- Closes the free end of a picker's beam and holds the outer ends of two guide rods.
- Datum: the beam's end face, with y and z from the swing axis.
- Beam: 25 × 80 profile, y 72 to 97, z ±40; M8 threads at (88, ±24), 20 mm deep.
- Rods: 20 mm, hardened, at (48, −32) and (48, 58), standing 12 mm past the datum, with some tolerance on that length.
- Kick cylinder: 28 mm round, axis at (15, 5) along the beam, running on past the plate, which must clear it.
- The plate must sit square on the beam whatever the rods' length, and the rods must not rattle.
- Each rod end pushes sideways with up to 310 N, when the beam is swung to 90° and the loaded arm is fully out.
- It comes off whenever the carriage is serviced.
- Required: 400 yearly.

Three members end here, and only one may set the plate's position. I let the beam do it: the rod seats are 13 mm deep for 12 mm of rod, so the plate always lands on the profile.

The seats are bored 20.02 mm. An M5 screw through the 8 mm wall above the upper rod, and another below the lower one, press on the rods 6 mm in from the face and take out the play. Screws on the rods' ends would pull against the beam's seat.

The plate is 18 mm thick, so 5 mm stays behind the seats. The two M8 heads are sunk 8.5 mm, flush with the outside.

At 310 N a rod, strength isn't the question, and 6061-T6 keeps weight off the beam's tip. The outline follows rods and profile with rounded corners, stops 2 mm short of the kick cylinder, and is milled from plate, then painted. The rod seats, the threads and the face toward the beam are masked: paint would use up the seats' 0.02 mm.

The part in FreeCAD (millimetres):

```python
"""End plate."""

import math
import FreeCAD as App
import Part
from FreeCAD import Vector

X = Vector(1, 0, 0)
Z = Vector(0, 0, 1)
LEAD_IN = 0.5
END_T = 18
BEAM_Y = 72
BEAM_W = 25
BEAM_H = 80
SLOT_Z = 24
BEAM_PORTS = [(BEAM_Y + 16, z) for z in (-SLOT_Z, SLOT_Z)]
ROD_D = 20
ROD_Y = 48
ROD_ZS = (-32, 58)
ROD_IN_END = 12
END_FRONT, END_WALL = 31, 8
ROD_END_PLAY = 1  # past the rods' ends, so that the end plate seats on the beam alone
CLEARANCE = {3: 3.4, 4: 4.5, 5: 5.5, 6: 6.6, 8: 9, 10: 11}
COUNTERBORE = {3: 6.5, 4: 8, 5: 9.5, 6: 11, 8: 14.5}


def outline(corners):
    """A closed face in the YZ plane through corners (y, z, radius), rounded."""
    points = [Vector(0, y, z) for y, z, radius in corners]
    arcs = []
    for i, (y, z, radius) in enumerate(corners):
        p = points[i]
        back = (points[i - 1] - p).normalize()
        ahead = (points[(i + 1) % len(points)] - p).normalize()
        half = back.getAngle(ahead) / 2
        reach = radius / math.tan(half)
        middle = p + (back + ahead).normalize() * (radius / math.sin(half) - radius)
        arcs.append((p + back * reach, middle, p + ahead * reach))
    edges = []
    for arc, following in zip(arcs, arcs[1:] + arcs[:1]):
        edges.append(Part.Arc(*arc).toShape())
        edges.append(Part.makeLine(arc[2], following[0]))
    return Part.Face(Part.Wire(edges))


def clear(size, at, along, depth, sunk):
    """A counterbored clearance hole."""
    return [
        Part.makeCylinder(CLEARANCE[size] / 2, depth, at, along),
        Part.makeCylinder(COUNTERBORE[size] / 2, sunk, at, along),
    ]


def bored(d, at, along, depth):
    """A seat with a flat floor and a lead-in."""
    return [
        Part.makeCylinder(d / 2, depth, at, along),
        Part.makeCone(d / 2 + LEAD_IN, d / 2, LEAD_IN, at, along),
    ]


BEAM_BACK = BEAM_Y + BEAM_W
END_Z = (ROD_ZS[0] - ROD_D / 2 - END_WALL, ROD_ZS[1] + ROD_D / 2 + END_WALL)

side = [
    (END_FRONT, END_Z[0], 5),
    (BEAM_Y + 6, END_Z[0], 10),
    (BEAM_BACK + 2, 2 - BEAM_H / 2, 8),
    (BEAM_BACK + 2, BEAM_H / 2, 10),
    (BEAM_Y + 2, END_Z[1], 8),
    (END_FRONT, END_Z[1], 5),
]
part = outline(side).extrude(X * -END_T)

cutters = []
for y, z in BEAM_PORTS:
    cutters += clear(8, Vector(-END_T, y, z), X, END_T, 8.5)
# M5 rod clamp screws, open into the rod bores
for z, way in zip(END_Z, (Z, -Z)):
    cutters.append(Part.makeCylinder(5 / 2, END_WALL + 1, Vector(-ROD_IN_END / 2, ROD_Y, z), way))
for z in ROD_ZS:
    cutters += bored(ROD_D + 0.02, Vector(0, ROD_Y, z), -X, ROD_IN_END + ROD_END_PLAY)
for cutter in cutters:
    part = part.cut(cutter)

result = part.removeSplitter()
Part.show(result)
```
